A robot's shoulder looks like a 74 mm ball with a fixed band round its middle. Your part is the cap that closes one side of the ball and turns with the upper arm, through 100 degrees at 90 degrees a second.

Take the hinge's axis as z, from the ball's middle, with the arm toward -y. The band ends at z 14.7. The cap mounts on the arm's side plate, whose outer face is at z 25.5. The plate has a round head 42 across on the axis, a 26 wide strap below it, and one M3 thread at y -44. It is already in place when the cap goes on from outside. On one side of the ball the plate carries four screw heads, 5.7 across, on the diagonals of a 34 circle; they reach z 27.15 and turn with the cap.

Servo screw heads, 5.5 across on a 52 circle, reach z 17 and stay still while the cap turns. The arm's shells begin about 38 below the axis and leave a round room of 66.8. The other side of the ball is closed the same way, up to the middle plane.

Guests will touch it. 48 a year.

One screw is all that the plate offers, and a round cap on one screw will turn when a guest pushes it. So the cap grips the plate as well: two cheeks, 6 mm wide, stand either side of its round head with 0.2 mm of play, and a rib and a boss rest on its face. The screw, at y -44, is hidden under the arm's shells.

The outside is the 74 mm ball running into a 66 mm neck, with a 1.8 mm wall. Its rim lies at z 15.5, 0.8 mm from the band. On the rib and boss alone, the cap would rest on the plate only below y -21, and the top of the rim is 54.6 mm beyond that, where a tilt of 0.8 degrees closes the gap. So each cheek has a step that reaches 2 mm in over the plate's round head and rests on its face at z 25.5. Those two would still leave the top of the rim 30.6 mm out, so a third step rests on the top of the head. The rim stands 12.6 mm beyond it, and would have to tilt by 3.6 degrees to touch. When a guest pushes the top of the rim with 50 N, the screw, 65 mm from that step, has to hold 50 × 12.6 / 65 = 10 N. Low on the side, the rim stands 13.1 mm beyond the line from a cheek's step to the boss, which passes only 4.5 mm from the screw: that makes 50 × 13.1 / 4.5 = 146 N, still little for an M3. The wall, at 1650 MPa for PA12, gives by about 0.4 × 50 × 36 / (1650 × 1.8²) = 0.13 mm far from an edge. Between two steps, though, the rim is free, and there an open bowl bends as a whole, by about 0.45 × 50 × 36² / (1650 × 1.8³) = 3 mm. The floor behind the rim may halve that, which is still more than the gap. So the cap doesn't tip, but a firm push between the steps can still make the two rub, and someone's full weight will. If the first cap rubs too easily there, make that floor thicker. The floor behind the rim has a 59 mm opening, which clears the fixed screw heads by 0.75 mm and lets the plate's head through. A 27 mm slot does the same for the strap. Below the ball, the neck runs on to 0.2 mm from the middle plane.

Cheeks, rib and undercut ball come out in one piece in laser-sintered PA12, which is then painted.

The part in CadQuery (millimetres):

```python
"""Large ball cap."""

import cadquery as cq

CLEARANCE = {2: 2.4, 2.2: 2.6, 2.5: 2.9, 2.9: 3.4, 3: 3.4, 4: 4.5, 5: 5.5, 6: 6.6, 8: 9}
LARGE = dict(bolts=52, screw=3, ball=74, skirt=66, strap=26, head=42)
FORK, PLATE = 21.5, 4                                # half the width between a link's side plates, and their thickness
BAND = 14.7
BAND_GAP = 0.8
CAP_SKIRT = 50
CAP_SHELF = 40
CAP_SCREW = 44
CHEEK, CHEEK_PLAY, CHEEK_LEAD = 6, 0.2, 0.8          # two cheeks in a ball cap hold its plate's round head, so that it cannot turn on its screw
HEAD_STEP = 2                                        # how far three steps reach in over that head, so that a push cannot tip the cap
SEAM = 0.2


def box(x0, x1, y0, y1, z0, z1):
    return cq.Workplane("XY").box(x1 - x0, y1 - y0, z1 - z0, centered=False).translate((x0, y0, z0))


def disc(d, z0, z1, y=0):
    return cq.Workplane("XY", origin=(0, y, z0)).circle(d / 2).extrude(z1 - z0)


def front_rod(d, start, length):
    """A rod about y, from y = -start toward -y."""
    return cq.Workplane("XZ", origin=(0, -start, 0)).circle(d / 2).extrude(length)


def turned(profile):
    """The solid that a profile of (diameter, z) makes about z."""
    return cq.Workplane("XZ").polyline([(d / 2, z) for d, z in profile]).close().revolve(360, (0, 0), (0, 1))


def make_ball_cap(bolts, screw, ball, skirt, strap, head):
    """About the hinge's axis z, with the link toward -y."""
    seat, r, rim = FORK + PLATE, ball / 2, BAND + BAND_GAP

    def dome(less, floor):
        return (
            cq.Workplane("XZ").sphere(r - less)
            .union(front_rod(skirt - 2 * less, 0, CAP_SKIRT + less))
            .intersect(box(-50, 50, -60, 50, floor, 50))
        )

    part = dome(0, rim).cut(dome(1.8, rim + 1.4))
    shelf = (
        front_rod(skirt, CAP_SHELF, CAP_SKIRT - CAP_SHELF)
        .cut(front_rod(skirt - 3.6, CAP_SHELF + 2, 20))
        .intersect(box(-50, 50, -60, 0, SEAM, rim + 0.7))
    )
    part = (
        part.union(shelf)
        .cut(disc(bolts + 2 * screw + 1, 0, rim + 1.6))
        .cut(box(-strap / 2 - 0.5, strap / 2 + 0.5, -60, 0, 0, rim + 1.6))
    )

    # a boss and a rib, on the plate
    top = skirt / 2 - 0.8
    part = (
        part.union(disc(9, seat, top, y=-CAP_SCREW))
        .union(box(-2.5, 2.5, -CAP_SCREW, -head / 2, seat, top))
    )

    # the cheeks with their steps, and the step at the top
    hold, step = head + 2 * CHEEK_PLAY, head - 2 * HEAD_STEP
    room = turned([(0, FORK), (hold + 2 * CHEEK_LEAD, FORK), (hold, FORK + CHEEK_LEAD), (hold, seat), (step, seat), (step, r), (0, r)])
    for block in (box(-r, r, -CHEEK / 2, CHEEK / 2, FORK, r), box(-CHEEK / 2, CHEEK / 2, 0, r, seat, r)):
        part = part.union(block.intersect(cq.Workplane("XY").sphere(r - 1)).cut(room))

    return (
        part.cut(disc(CLEARANCE[3], seat, seat + 9, y=-CAP_SCREW))
        .cut(disc(6.4, seat + 2, seat + 11, y=-CAP_SCREW))
    )


result = make_ball_cap(**LARGE)
```
